Blue corner lights show people which way an indoor vehicle faces. Design the lens, one for each front corner, 600 a year.

It sits in a slot in a 2 mm sheet skirt. The slot is 13.6 mm high with round ends. Along the skirt's outside, between the centres of those ends, it follows 55 mm of a 450 mm radius, a 5 mm flat, and then 65 degrees of an 85 mm radius. The right-hand slot is the mirror image. The lens is glued in.

Behind it goes an LED strip, 10 mm high, 3 mm thick and 150 mm long, stuck to the lens. People and trolleys brush past, and the skirt is wiped clean.

Opal blue acrylic colours and spreads the light in one piece, and it can be cut flat and bent warm. I laser-cut a strip with round ends and form it hot to the skirt's curve. Fresh sheet shrinks by up to about 2% when it is first heated, some 3 mm over this length, so a trial piece sets how much larger to cut. A mould for 600 pieces a year would gain little.

The strip is 13 mm high, so it has 0.3 mm for glue all round. It is 4 mm thick: 0.5 mm stands proud of the skirt, 2 mm fills the slot and 1.5 mm reaches inside. There the LED strip lies against a smooth face, clear of the slot's metal edge. Between the centres of its ends it is about 156 mm long at the skirt's outside and 152 mm on the inner face, enough for the 150 mm strip.

Top and bottom are alike, so the same lens turned over fits the other corner.

A square edge standing 0.5 mm proud would catch sleeves, trolleys and the cloth. So the outer face has a 0.4 mm chamfer all round, which leaves only 0.1 mm upright above the skirt. The laser cuts square, so I rout the chamfer while the strip is still flat, and form the strip with that face outward.

The part in FreeCAD (millimetres):

```python
"""Front lens, drawn in place at the vehicle's left corner. The origin is the middle of the vehicle in plan, at half the lens's height; the vehicle faces -y."""

import math
import FreeCAD as App
import Part
from FreeCAD import Vector

UP = Vector(0, 0, 1)


def sin(degrees):
    return math.sin(math.radians(degrees))


def cos(degrees):
    return math.cos(math.radians(degrees))


LENGTH, WIDTH = 960, 550
BOW_R, BOW_ANGLE, CORNER_R = 450, 20, 85
LINK = 5  # flat between two rolled bends
END_FLAT = WIDTH - 2 * (BOW_R * sin(BOW_ANGLE) + LINK * cos(BOW_ANGLE) + CORNER_R * (1 - sin(BOW_ANGLE)))
LENS_H, LENS_T, LENS_PROUD, LENS_FROM = 13, 4, 0.5, 13
LENS_CHAMFER = 0.4  # less than the lens stands proud, so the slot stays filled
FRONT_LENS_ANGLE = 65


class Strip:  # a fold is a length, or (angle, radius); the metal lies on its left
    def __init__(self, start, heading, folds):
        self.start, self.heading, self.folds = start, heading, folds


def stations(strip, inset=0):
    """Point and heading at both ends of every fold, on a line that runs inset to the left."""
    at, heading = strip.start, strip.heading
    found = [(at, heading)]
    for fold in strip.folds:
        angle, reach = (fold[0], 2 * fold[1] * abs(sin(fold[0] / 2))) if isinstance(fold, tuple) else (0, fold)
        at, heading = at + Vector(cos(heading + angle / 2), sin(heading + angle / 2), 0) * reach, heading + angle
        found.append((at, heading))
    return [(at + Vector(-sin(heading), cos(heading), 0) * inset, heading) for at, heading in found]


def trace(strip, inset):
    marks = stations(strip, inset)
    edges = []
    for (a, heading), (b, _), fold in zip(marks, marks[1:], strip.folds):
        if isinstance(fold, tuple):
            quarter = fold[0] / 4
            reach = (b - a).Length / (2 * cos(quarter))
            middle = a + Vector(cos(heading + quarter), sin(heading + quarter), 0) * reach
            edges.append(Part.Arc(a, middle, b).toShape())
        else:
            edges.append(Part.LineSegment(a, b).toShape())
    return edges


def band(strip, near, far):
    """The section of a folded strip, between two insets."""
    first, last = [
        Part.LineSegment(stations(strip, near)[end][0], stations(strip, far)[end][0]).toShape()
        for end in (0, -1)
    ]
    return Part.Face(Part.Wire([*trace(strip, near), last, *reversed(trace(strip, far)), first]))


def extrude_both(face, amount):
    return face.translated(UP * -amount).extrude(UP * (2 * amount))


def corner_run(start, folds):
    """A run along the outline, from an angle on the left bow on through the corner."""
    at = Vector(END_FLAT / 2 + BOW_R * sin(start), BOW_R * (1 - cos(start)) - LENGTH / 2, 0)
    return Strip(at, start, [(BOW_ANGLE - start, BOW_R), LINK, *folds])


FRONT_LIGHT = corner_run(LENS_FROM, [(FRONT_LENS_ANGLE, CORNER_R)])


def light_slot(run, height):
    """A round-ended slot that follows a run, square to the skirt."""
    r = height / 2
    ends = []
    for (at, heading), way in ((stations(run, -3)[0], -1), (stations(run, -3)[-1], 1)):
        top, bottom = at + UP * r, at - UP * r
        tip = at + Vector(cos(heading), sin(heading), 0) * (way * r)
        half_round = Part.Wire([Part.Arc(top, tip, bottom).toShape(), Part.LineSegment(bottom, top).toShape()])
        ends.append(Part.Face(half_round).extrude(Vector(-sin(heading), cos(heading), 0) * 9))
    return extrude_both(band(run, -3, 6), r).multiFuse(ends).removeSplitter()


run = FRONT_LIGHT
skirt = corner_run(0, [(90 - BOW_ANGLE, CORNER_R)])

part = extrude_both(band(skirt, -LENS_PROUD, LENS_T - LENS_PROUD), LENS_H)
part = part.common(light_slot(run, LENS_H))

outside = Part.Wire(trace(skirt, -LENS_PROUD))  # the face that looks out from the vehicle's corner, in plan


def is_outside(edge):
    return all(outside.distToShape(Part.Vertex(v.X, v.Y, 0))[0] < 0.01 for v in edge.Vertexes)


rim = [e for e in part.Edges if is_outside(e) and e.BoundBox.XLength + e.BoundBox.YLength > 0.1]
part = part.makeChamfer(LENS_CHAMFER, rim)  # all round, but not where two bends meet

result = part
Part.show(result)
```
